A laser machine's sheet-steel cabinet needs an upright in each rear corner. It holds up the rail under a ceiling full of electrics and takes the screws of a removable rear cover.

- It stands on a steel foot plate. The underside of a 40 mm square steel rail lies 539.5 mm above that plate.
- One side is joined to the 1.5 mm steel side wall; the rear face lies against the cover's inner face.
- The cover's M4 screws enter from behind, 10 mm from the wall, at 37.5, 277.5 and 517.5 mm above the foot plate. They are undone at every service.
- Washers on the foot plate begin 46 mm in front of the cover's inner face and must stay free.
- Load: 70 N standing, 210 N on a transport bump.
- 600 a year.

Strength asks for almost nothing here: 210 N on about 220 mm² of steel is 1 MPa. What matters is a flat side to weld to the wall, a flat face for the cover, and threads that last.

A rectangular tube gives all three, so I saw 20 × 40 × 2 tube in S235 to 539.5 mm. Its 40 mm side runs front to back, which leaves 6 mm to the washers on the foot plate. The 20 mm side puts the cover's screw line in the middle of the rear face.

A tapped 2 mm wall would hold an M4 screw by fewer than three turns, too little for screws that are undone often. So the rear face gets three 6.1 mm holes for rivet nuts, each countersunk 0.5 mm so that the nut's head lies flush and the cover sits flat. Steel welds directly to the wall, the foot and the rail.

CAD program (FreeCAD, mm):

```python
"""Rear post. z = 0 is the ground under the machine, so the foot plate's top is at z = 117.5; +Y points to the rear cover."""

import FreeCAD as App
import Part
from FreeCAD import Vector

Y = Vector(0, 1, 0)
Z = Vector(0, 0, 1)
RIVET_NUTS, RIVET_HEAD = {4: (6.1, 2), 5: (7.1, 3), 6: (9.1, 3)}, 0.5  # thread: hole, wall that it grips


def grid(*axes):
    """Every point of a pattern; each coordinate is a number or several."""
    xs, ys, zs = ([a] if isinstance(a, (int, float)) else a for a in axes)
    return [Vector(x, y, z) for x in xs for y in ys for z in zs]


SHEET = 1.5
SKIRT = 110
POST_FOOT = (28, 88, 6)
POST_TUBE = (20, 40, 2)
POST_Z = (SKIRT + SHEET + POST_FOOT[2], 657)
COVER_POST_Z = (155, 395, 635)


def countersinks(points, out, d, sunk, depth):
    tools = []
    for p in points:
        hole = Part.makeCylinder(d / 2, depth, p, -out)
        sink = Part.makeCone(d / 2 + sunk, d / 2, sunk, p, -out)
        tools.append(hole.fuse(sink))
    return tools


def rivet_holes(points, out, m):
    hole, wall = RIVET_NUTS[m]
    return countersinks(points, out, hole, RIVET_HEAD, wall)


def tube(mid, section, length):
    w, h, wall = section
    outer = Part.makeBox(w, h, length, mid - Vector(w / 2, h / 2, length / 2))
    corners = [e for e in outer.Edges if abs(e.Length - length) < 1e-6]
    outer = outer.makeFillet(wall, corners)
    inner = Part.makeBox(
        w - 2 * wall, h - 2 * wall, length, mid - Vector(w / 2 - wall, h / 2 - wall, length / 2)
    )
    return outer.cut(inner)


POST_MID = Z * (sum(POST_Z) / 2)

post = tube(POST_MID, POST_TUBE, POST_Z[1] - POST_Z[0])
for tool in rivet_holes(grid(0, POST_TUBE[1] / 2, COVER_POST_Z), Y, 4):
    post = post.cut(tool)

result = post.removeSplitter()
Part.show(result)
```
